- Back, sides and front frame of a machine's electrical cabinet.
- Datum: lower front left corner.
- Bottom and top plates of 562 × 233 mm close it, at heights 0 to 1.5 and 998.5 to 1,000 mm.
- The door opening is 518 mm wide. A foam seal, 10 mm wide, needs a flat face 21.5 mm behind the front.
- Left side: a 22 mm isolator, 110 mm back and 760 mm up, and a 120 mm fan, 110 mm back and 905 mm up, with four 4.2 mm tapping screws on a 105 mm square. Its blades turn 8 mm behind the sheet.
- Air must enter low on the right, and dripping water must not follow it.
- The back carries about 20 kg of equipment, the left front edge a 10 kg door.
- Free width: 580 mm.
- 100 a year.

One sheet makes the back, both sides and the front frame, so there are no upright seams to weld and grind. It is 1.5 mm DC01 with eight bends.

At each front edge the sheet turns in by 22 mm, back by 21.5 mm and in again by 12 mm. The last strip carries the 10 mm seal, and the folds make a stiff channel for the door's hinges.

The blank is punched, because the louvres have to be formed as well as cut. Seven of them, 80 mm long, sit low on the right side. They open downward, so drips run past, and they stand out by 6 mm, inside the free width.

On the left, 45 holes of 8 mm form the fan's grille, with its four screw holes round them. Through holes of 10 mm a finger could reach the blades: they turn 8 + 1.5 = 9.5 mm behind the outer face, and ISO 13857 asks for 20 mm behind round holes of over 8 and up to 10 mm. Behind holes of 8 mm, 5 mm is enough, and their 2,260 mm² still match the openings of the seven louvres. The isolator gets a 22.5 mm hole. The sheet is 997 mm high and fits between the bottom and top plates, to which it is welded before powder coating.

The part in CadQuery (millimetres):

```python
"""Cabinet shell."""

import math
import cadquery as cq


def pm(size):
    return (-size, size)


def grid(first, second):
    return [(a, b) for a in first for b in second]


CLEAR = {4: 4.5, 5: 5.5, 6: 6.6, 8: 9, 10: 11, 12: 13.5, 16: 17.5}  # ISO 273
SHEET = 1.5
CAB_W = 562
CAB_D = 233
CAB_H = 1000
CAB_LIP = 22
CAB_JAMB = 21.5
CAB_FLANGE = 12
FAN_AT = (110, 905)
FAN_BOLTS = grid(pm(52.5), pm(52.5))
GRILLE_D = 8  # keeps fingers off the fan's blades, ISO 13857
GRILLE = [hole for hole in grid(range(-42, 43, 14), range(-42, 43, 14)) if math.hypot(*hole) < 52]
ISOLATOR = (110, 760)
DEVICE_HOLE = 22.5
LOUVRE, LOUVRES = (80, 16, 6), grid([120], [85 + 42 * k for k in range(7)])


def shifted(places, by):
    return [(a + by[0], b + by[1]) for a, b in places]


def drill(d, places):
    """Cutters for holes through the left wall."""
    return cq.Workplane("YZ").pushPoints(places).circle(d / 2).extrude(SHEET)


def louvre():
    """A hood that is open at its lower edge, on the right wall."""
    length, width, height = LOUVRE
    ends = (
        cq.Workplane("XY", origin=(CAB_W, 0, 0))
        .polyline([(0, -length / 2), (height, height - length / 2), (height, length / 2 - height), (0, length / 2)])
        .close()
        .extrude(width / 2, both=True)
    )
    return (
        cq.Workplane("XZ", origin=(CAB_W, 0, 0))
        .polyline([(0, -width / 2), (height, -width / 2), (0, width / 2)])
        .close()
        .extrude(length / 2, both=True)
        .intersect(ends)
    )


def cabinet_wrap():
    """Bent sheet with an inner radius of one thickness."""
    outside = [(0, CAB_D), (0, 0), (CAB_LIP, 0), (CAB_LIP, CAB_JAMB)]
    inside = [
        (CAB_LIP - SHEET, CAB_JAMB + SHEET),
        (CAB_LIP - SHEET, SHEET),
        (SHEET, SHEET),
        (SHEET, CAB_D - SHEET),
    ]
    flange_end = [(CAB_LIP + CAB_FLANGE, CAB_JAMB), (CAB_LIP + CAB_FLANGE, CAB_JAMB + SHEET)]
    half = (
        cq.Workplane("XY", origin=(0, 0, SHEET))
        .polyline([(CAB_W / 2, CAB_D), *outside, *flange_end, *inside, (CAB_W / 2, CAB_D - SHEET)])
        .close()
        .extrude(CAB_H - 2 * SHEET)
    )
    # the last bend turns the other way
    bends = (
        (SHEET, [*inside[1:], outside[-1]]),
        (2 * SHEET, [*outside[:-1], inside[0]]),
    )
    for radius, corners in bends:
        edges = [half.edges(cq.selectors.NearestToPointSelector((x, y, CAB_H / 2))).val() for x, y in corners]
        half = half.newObject(edges).fillet(radius)
    return half.mirror("YZ", (CAB_W / 2, 0, 0), union=True)


part = cabinet_wrap()
hood = louvre()
for y, z in LOUVRES:
    part = part.union(hood.translate((0, y, z))).cut(hood.translate((-SHEET, y, z)))

result = (
    part.cut(drill(DEVICE_HOLE, [ISOLATOR]))
    .cut(drill(GRILLE_D, shifted(GRILLE, FAN_AT)))
    .cut(drill(CLEAR[4], shifted(FAN_BOLTS, FAN_AT)))
)
```
